The cradle carries a drone's camera and tilts it from 30° up to 90° down. Datum: middle of the tilt axis; x toward the lens, y left, z up.

- Camera: x -12 to 10, 28 mm wide and high. Two M2 threads in its back, at (y, z) = (9, 9) and (-9, -9). It comes out forward.
- A plug enters its underside at x -4, y 5; the lead arrives from the right and must not pull on the plug.
- Fork arms on both sides, inner faces at y ±19.5; a bridge above at z 21.5.
- Left: servo output with fine serrations, 3.96 mm mean diameter, reaching in to y 15. Stall torque 0.2 N·m.
- Right: 7.97 mm axle, reaching in to y -14.5, bonded.
- Camera and lens: up to 80 g, at 4 g.
- 300 a year.

An open-fronted U does it: a 2.5 mm back wall with two screw holes, and a 4.3 mm cheek on each side. It is 37 mm wide, which leaves 1 mm to each fork arm. Its rear corners are cut so that they swing at 19 mm radius and pass under the bridge. Toward the front the cheeks taper to the pivots, with 3 mm left ahead of the larger bore.

I print it from nylon powder, then ream the pivots, since printed holes are too rough for them. The left bore is 3.9 mm, so the servo's serrations bite into the nylon. Over 3.2 mm of grip, inside the 0.3 mm lead-in, 0.2 N·m makes a mean shear of about 2.5 MPa. The right bore is 8 mm, a glue fit on the axle.

Top and bottom stay open, so the plug is in reach of the fingers. Below the right cheek hangs a lug, 4 mm wide, with a nib at its end. The lead is tied to it, and any pull stops there.

The part in CadQuery (millimetres):

```python
"""Camera cradle."""

import cadquery as cq

FIT = 0.2
CAMERA = (22, 28, 28)
CAMERA_BACK_X = -12
CAMERA_SCREWS = [(9, 9), (-9, -9)]
CRADLE_WALL, CRADLE_HALF = 2.5, 18.5
SPLINE_BORE = 3.9
PAN_BEARING = (8, 10.6, 16, 5)
TILT_BEARING = PAN_BEARING
CAMERA_PLUG_AT = (-4, 5)
TIE_LUG = (4, 11.5, 2.5)
TIE_LUG_Z = -22.8


def both_sides(half):
    return [*half, *((x, -y) for x, y in reversed(half))]


back, half = CAMERA_BACK_X - CRADLE_WALL, CAMERA[2] / 2
cradle = (
    cq.Workplane("XZ")
    .polyline(both_sides([(7, 5), (CAMERA_BACK_X + 4, half), (back + 1.5, half), (back, half - 1.5)]))
    .close()
    .extrude(CRADLE_HALF, both=True)
)
cradle = cradle.cut(
    cq.Workplane("XY", origin=(CAMERA_BACK_X, 0, 0)).box(30, CAMERA[1] + 2 * FIT, 40, centered=(False, True, True))
)

# the lug, with a nib that keeps the tie on
arm = CRADLE_HALF - CAMERA[1] / 2 - FIT
lug_top = -TIE_LUG_Z - half / 2
lug = (
    cq.Workplane("YZ", origin=(CAMERA_PLUG_AT[0], -CRADLE_HALF, TIE_LUG_Z))
    .polyline(
        [
            (0, 0),
            (TIE_LUG[1], 0),
            (TIE_LUG[1], TIE_LUG[2] + 1.5),
            (TIE_LUG[1] - 1.5, TIE_LUG[2] + 1.5),
            (TIE_LUG[1] - 1.5, TIE_LUG[2]),
            (arm, TIE_LUG[2]),
            (arm, lug_top),
            (0, lug_top),
        ]
    )
    .close()
    .extrude(TIE_LUG[0] / 2, both=True)
)
cradle = cradle.union(lug)

for side, d in ((">Y", SPLINE_BORE), ("<Y", TILT_BEARING[0])):
    cradle = cradle.faces(side).workplane(origin=(0, 0, 0)).cskHole(d, d + 2 * 0.3, 90, depth=CRADLE_HALF)

cradle = cradle.cut(
    cq.Workplane("YZ", origin=(back, 0, 0)).pushPoints(CAMERA_SCREWS).circle(2.4 / 2).extrude(CRADLE_WALL)
)

result = cradle
```
